The moving arm of a welding gun swings up to 19° on a fixed, hardened pin of 31.72 mm. Two of these parts, one from each side, carry it: 600 a year. They sit in an insulating sleeve, fast in the arm, with a 38.0 mm bore. Measured from the arm's middle plane, the insulation ends at 37.9 mm on each side, and the steel yokes that hold the pin begin at 40 mm.

Each weld loads the pair with 12.3 kN across the pin. Nuts can press the yokes against them with up to 4 kN along it. Spatter and water are near, and nobody will grease the joint.

Slow swings under high load, with no greasing, suit oil-impregnated sintered bronze. The bushing is turned from cored bar, with outside and bore in one chucking.

The barrel is 32 mm long. Two of them leave about 12 mm free in the middle of the sleeve, so they cannot meet. With the flange, each bears on 34 mm: 6,150 N / (31.75 × 34) = 5.7 MPa.

The outside is 38.08 mm, for pressing into 38.0. The bore is turned to 31.82 mm and closes by some 0.06 mm, which leaves about 0.04 mm on the pin.

A flange 58 mm across and 2 mm thick fills the 2.1 mm up to the yoke and keeps 0.1 mm of play. It takes the side thrust on bronze, so the insulation never rubs: 4 kN on its ring is about 2.2 MPa.

CAD program (build123d, mm):

```python
"""Pivot bushing. z = 0 is the flange's inner face, 37.9 mm from the arm's middle plane; z runs along the barrel toward that plane."""

from collections import namedtuple
from functools import cache
from math import radians, tan
from build123d import *

Round = namedtuple("Round", "start outside inside edge", defaults=((), 0.5))
DRILL_POINT, REAM_SHORT = 0.5 / tan(radians(59)), 0.5
BUSHING_FLANGE = 2
PIVOT_D = 31.75
BUSHING_D = 38
BUSHING_LENGTH = 32
PIVOT_BUSHING = Round(-BUSHING_FLANGE, [(58, 0), (BUSHING_D + 0.08, BUSHING_LENGTH)], [(PIVOT_D + 0.07, BUSHING_LENGTH)])  # its bore closes 0.06 when pressed in


def next_to(steps, k, n):
    """The diameter that step n has where it meets step k."""
    return steps[n][2] if n < k and len(steps[n]) > 2 else steps[n][0]


def is_groove(steps, k, way):
    """Whether step k lies between two that stand further out of the metal; way is 1 outside, -1 inside."""
    return 0 < k < len(steps) - 1 and len(steps[k]) == 2 and all(way * (next_to(steps, k, n) - steps[k][0]) > 0 for n in (k - 1, k + 1))


def flank(start, steps, edge, way):
    """Corners (radius, z) along one side of a turned piece, with its chamfers; grooves and cones keep sharp edges."""
    points = []
    for k, (d, end, *cone) in enumerate(steps):
        for across, z, n, inward in ((d, steps[k - 1][1] if k else start, k - 1, 1), (cone[0] if cone else d, end, k + 1, -1)):
            if cone or not d:
                size = 0
            elif not 0 <= n < len(steps):
                size = edge
            else:
                size = 0 if is_groove(steps, n, way) else min(edge, max(way * (d - next_to(steps, k, n)) / 4, 0))
            points += [(d / 2 - way * size, z), (d / 2, z + inward * size)][::inward] if size else [(across / 2, z)]
    return list(dict.fromkeys(points))


def half_section(piece):
    """The sketch that a turned piece is revolved from."""
    inside = piece.inside or [(0, piece.outside[-1][1])]
    with BuildSketch(Plane.XZ) as sketch:
        Polygon(*flank(piece.start, piece.outside, piece.edge, 1), *flank(piece.start, inside, piece.edge, -1)[::-1], align=None)
    return sketch.sketch


@cache
def hole_shape(d, depth, thread, sink, ream):
    wide, deep = (thread[0], thread[2]) if thread else (ream, depth - REAM_SHORT) if ream else (d, depth)
    mouth = [(sink / 2, -1), (sink / 2, 0), (wide / 2, (sink - wide) / 2)] if sink else [(wide / 2, -1)]
    with BuildPart() as hole:
        with BuildSketch(Plane.XZ):
            Polygon((0, -1), *mouth, *([(wide / 2, deep), (d / 2, deep)] if wide > d else []), (d / 2, depth), (0, depth + d * DRILL_POINT), align=None)
        revolve(axis=Axis.Z)
    return hole.part


def drill(holes):
    """Drills, reams and taps the piece that is being built."""
    add([Plane(h.at, z_dir=h.along).location * hole_shape(*h[2:]) for h in holes], mode=Mode.SUBTRACT)


piece = PIVOT_BUSHING
holes = ()

with BuildPart() as part:
    revolve(half_section(piece), Axis.Z)
    if holes:
        drill(holes)

result = part.part
```
